We need the inner ring of a vacuum flange seal, 3,000 a year. It lines up two stainless flanges, sets the distance between them and carries the O-ring.

Sizes here are measured from the axis and the mid-plane. The flange faces must stop at 1.95 mm to each side of the mid-plane, within 0.1 mm overall. Each flange has a recess 70.0 mm in diameter and 4.5 mm deep, with a 0.3 mm chamfer at its edge. The O-ring is 75.57 x 5.33 mm free. It has to sit centred on an 81.9 mm circle, must not roll off either way, and bulges sideways when the joint is clamped. A loose outer ring starts at 86 mm; stay clear of it.

Keep 63 mm open through the middle. A 10 kg component may rest on the ring during fitting. The joint is opened monthly for ten years, baked at 150 °C, and sees high vacuum and dry gas.

Two lips and a web do the three jobs. The lips are 69.7 mm outside, 0.3 mm under the recess, and 2 mm high. The free rubber stands 0.7 mm above the web, so each lip centres its flange before the rubber touches.

The bore is 67 mm, leaving a 1.35 mm lip wall. With 98 N on 10 mm of arc, 1.7 mm up, it bends at 55 MPa; 304 yields at about 205. Aluminium would be strong enough, but steel recesses would score it over ten years.

The web is 3.9 mm thick and 77.8 mm outside, overlapping the cord by 0.6 mm. Its rim is hollowed 1 mm deep at 1.8 mm radius: the cord lies on two rounded shoulders, with 0.4 mm behind it for the bulge. Lands of 0.2 mm avoid knife edges.

It is turned from heavy-wall tube, the second side in soft jaws round the first lip. The 0.25 mm root radius clears the flange's chamfer.

The model, in build123d:

```python
"""Centering ring."""

from build123d import *

LIP_D = 69.7  # ISO 1609 DN 63: 0.3 under the flange's recess
LIP_H = 2  # the lower lip equals the upper
WEB = 3.9  # ISO 1609: the stop between the flange faces
HEIGHT = WEB + 2 * LIP_H
BORE_D = 67
WEB_D = 77.8
LIP_CHAMFER = 0.3
LIP_ROOT_R = 0.25
BORE_CHAMFER = 0.2
HOLLOW_R = 1.8
HOLLOW_DEPTH = 1
SHOULDER_R = 0.2
OUTWARD = (Align.MIN, Align.CENTER)

with BuildPart() as ring:
    with BuildSketch(Plane.XZ) as section:
        with Locations((BORE_D / 2, 0)):
            Rectangle((LIP_D - BORE_D) / 2, HEIGHT, align=OUTWARD)
        chamfer(section.vertices().group_by(Axis.X)[-1], LIP_CHAMFER)
        chamfer(section.vertices().group_by(Axis.X)[0], BORE_CHAMFER)
        with Locations((LIP_D / 2, 0)):
            Rectangle((WEB_D - LIP_D) / 2, WEB, align=OUTWARD)
        lip_roots = section.vertices().group_by(Axis.X)[-2].sort_by(Axis.Y)[1:3]
        fillet(lip_roots, LIP_ROOT_R)
        with Locations((WEB_D / 2 - HOLLOW_DEPTH + HOLLOW_R, 0)):
            Circle(HOLLOW_R, mode=Mode.SUBTRACT)
        shoulders = section.vertices().group_by(Axis.X)[-1].sort_by(Axis.Y)[1:3]
        fillet(shoulders, SHOULDER_R)
    revolve(axis=Axis.Z)

result = ring.part
```
